Design the rigid core of a driven wheel. A polyurethane tyre of 160 mm outside diameter is moulded round it, and it turns on two ball bearings.

With z = 0 at the wheel's inner face and z pointing outward, the bearings' outer rings (110 mm, 13 wide) lie at z 5 to 18 and 29.9 to 42.9, with loose spacers after each. The core must stop them toward the inside. A fixed housing, 104 mm across, ends at z = 0; its 92 mm shoulder runs on to z 5.

At z 50 a face disc of 128 mm closes the wheel. It centres in the bearing bore, 2 mm deep, and drives through six M5 screws on a 120 mm circle.

The wheel carries 4.9 kN at z 25 and up to 61 N m, on wet workshop floors. Yearly need: 400.

Ductile iron, turned from hollow bar, gives a stiff seat for thin bearing rings and a good ground for the bonded tyre. It is zinc plated except on the rim, which is blasted and primed.

The bore is 109.98 mm, a light press for the outer rings, and runs straight out to the face so that it also centres the disc. Inside, a 3 mm lip with a 104 mm bore stops the first ring. It is set back 2 mm, which keeps it clear of the fixed housing.

The rim is 129 mm across. That leaves a 9.5 mm wall with the M5 threads near its middle, 12 mm deep. The torque asks little of them: 61 / 0.06 / 6 = 170 N a screw.

From z 7 to 43 the rim rises to a crest of 144 mm with 2 mm bevels. The tyre closes round both flanks, so side forces do not rest on the bond alone.

CAD program (CadQuery, mm):

```python
"""Wheel core."""

import math
import cadquery as cq

PITCH = {2.5: 0.45, 3: 0.5, 4: 0.7, 5: 0.8, 6: 1, 8: 1.25}
TAP_DRILL = {2.5: 2.05, 3: 2.5, 4: 3.3, 5: 4.2, 6: 5, 8: 6.8}
PRESS_HOLE = {5: 4.98, 10: 9.98, 47: 46.96, 110: 109.98}  # P7 for dowels and taper cups, N7 for ball bearings
DRILL_POINT, LEAD_IN = 140, 0.5
WHEEL_W = 50
CORE_D = 129
CREST_D, CREST_FROM, CREST_BEVEL = 144, 7, 2  # the tread is keyed round this crest of the core
CAVITY_D, CAVITY_L, CORE_LIP_D, CORE_SEAT_AT = 110, 2, 104, 5
WHEEL_BEARING = (85, 110, 13)  # 61817, one on each side of the tread's crown
RIM_PCD, RIM_SCREWS = 120, 6


def drill_depth(size, thread):
    return thread + 2 * PITCH[size]


def point_length(d):
    return d / 2 / math.tan(math.radians(DRILL_POINT / 2))


def blind_hole(d, depth, drill, drilled):
    """The room of a hole that enters at z = 0 toward -z: finished to d, and drilled on to a point."""
    return (
        cq.Workplane("XZ")
        .polyline([
            (0, 0), (d / 2, 0), (d / 2, -depth), (drill / 2, -depth),
            (drill / 2, -drilled), (0, -drilled - point_length(drill)),
        ])
        .close()
        .revolve(360, (0, 0), (0, 1))
    )


RIM_THREAD = 12

crest = (
    cq.Workplane("XY", origin=(0, 0, CREST_FROM))
    .circle(CREST_D / 2)
    .extrude(WHEEL_W - 2 * CREST_FROM)
    .edges("%CIRCLE")
    .chamfer(CREST_BEVEL)
)

core = cq.Workplane("XY").circle(CORE_D / 2).extrude(WHEEL_W).union(crest)
core = (
    core.faces(">Z").workplane(origin=(0, 0, WHEEL_W))
    .cboreHole(CORE_LIP_D, PRESS_HOLE[WHEEL_BEARING[1]], WHEEL_W - CORE_SEAT_AT)
)
core = core.faces("<Z").workplane(origin=(0, 0, 0)).hole(CAVITY_D, CAVITY_L)
core = core.faces("<Z").edges(cq.selectors.RadiusNthSelector(0)).chamfer(LEAD_IN)
core = core.faces(">Z").edges(cq.selectors.RadiusNthSelector(0)).chamfer(LEAD_IN)

rim_hole = blind_hole(5, RIM_THREAD, TAP_DRILL[5], drill_depth(5, RIM_THREAD)).val()
core = (
    core.faces(">Z").workplane(origin=(0, 0, WHEEL_W))
    .polarArray(RIM_PCD / 2, 90, 360, RIM_SCREWS)
    .eachpoint(lambda place: rim_hole.moved(place), combine="cut")
)

result = core
```
